- Job: closes the cable opening at the back of a robot's base and carries the plate with its floor connectors.
- Datum: centre of the base's flat rear face, 108 mm above the floor.
- Base side: four M8 threads, 18 deep, at (±128, ±76); flat gasket 2 mm thick.
- Plate side: 6 mm plate, 296 x 192 mm, lying flat on a 2 mm gasket; eight M5 screws at (±100, ±87) and (±139, ±40).
- Contents: two connectors reaching 7 mm past the plate's inner face through 35 x 112 mm cut-outs at (-84, 0) and (-22, 0); an 84 x 100 mm battery board at (66, 0); thirteen cables of up to 13 mm, which need at least 85 mm of depth to turn into their slack loops.
- Loads: cable pull and knocks from floor traffic.
- Surroundings: metal dust, oil mist.
- 400 a year.

The brief asks for a deep frame, open at both ends, with two sealing faces and twelve screw points. Folded sheet would need a welded boss at each point. I sand cast it in A356 round one core, so the bosses grow out of the wall.

The frame is 300 x 196 mm and 96 mm deep. Its bottom edge stays 10 mm off the floor. Walls come out at about 7 mm, with draft outside and in. Both end faces are milled for the gaskets.

Four M8 x 100 screws run the whole depth through corner bosses. Their counterbores are 12 mm deep, so the 8 mm heads lie under the face and the plate sits flat over them. The screws can then be reached only with the plate off.

Eight smaller bosses, about 18 mm across at the plate, take the plate's M5 threads, 12 mm deep. They stand close to the wall and leave the middle free for connectors, board and cable loops.

The model, in CadQuery:

```python
"""Connector box, drawn lying on its base side: z = 0 is the face on the base's gasket, z points to the rear of the robot and y down."""

from math import atan, degrees, radians, tan
import cadquery as cq


def corners(x, y):
    return [(x, y), (-x, y), (-x, -y), (x, -y)]


STOCK = 3  # on machined faces of castings
DRAFT = tan(radians(1.5))
PITCH = {3: 0.5, 4: 0.7, 5: 0.8, 6: 1, 8: 1.25, 10: 1.5, 12: 1.75, 16: 2, 20: 2.5}
CLEAR = {3: 3.4, 4: 4.5, 5: 5.5, 6: 6.6, 8: 9, 10: 11, 12: 13.5}
BOX_W = 300
BOX_H = 196
BOX_R = 22
BOX_DEPTH = 96
BOX_WALL = 6
BOX_BOLTS = corners(128, 76)  # M8, counterbored
BOX_TAPS = corners(100, 87) + corners(139, 40)  # M5, 12 deep


def box_opening(inset):
    """The opening of the connector box, round its screw bosses."""
    wall = BOX_WALL + 2 + inset
    return (
        cq.Sketch()
        .rect(BOX_W - 2 * wall, BOX_H - 2 * wall)
        .push(BOX_TAPS)
        .circle(7.5 + inset, mode="s")
        .reset()
        .push([(x * 1.06, y * 1.1) for x, y in BOX_BOLTS])
        .circle(23 + inset, mode="s")
        .reset()
        .clean()
    )


def box_skin():
    outline = cq.Sketch().rect(BOX_W, BOX_H).vertices().fillet(BOX_R).reset()
    return (
        cq.Workplane("XY", origin=(0, 0, -STOCK))
        .placeSketch(outline)
        .extrude(BOX_DEPTH + 2 * STOCK, taper=degrees(atan(DRAFT * 0.75)))
    )


def box_room():
    low, high = -STOCK - 2, BOX_DEPTH + STOCK + 2
    return (
        cq.Workplane("XY")
        .placeSketch(
            box_opening(-1).moved(cq.Location(cq.Vector(0, 0, low))),
            box_opening(1.5).moved(cq.Location(cq.Vector(0, 0, high))),
        )
        .loft(ruled=True)
    )


box = (
    box_skin()
    .cut(box_room())
    .intersect(cq.Workplane("XY").box(BOX_W + 10, BOX_H + 10, BOX_DEPTH, centered=(True, True, False)))
)

box = (
    cq.Workplane("XY", origin=(0, 0, BOX_DEPTH))
    .add(box)
    .pushPoints(BOX_BOLTS)
    .cboreHole(CLEAR[8], 15, 12)
)

# each thread runs 12 deep, its core three pitches deeper
result = (
    cq.Workplane("XY", origin=(0, 0, BOX_DEPTH))
    .add(box)
    .pushPoints(BOX_TAPS)
    .cboreHole(5 - PITCH[5], 5, 12, depth=12 + 3 * PITCH[5])
)
```
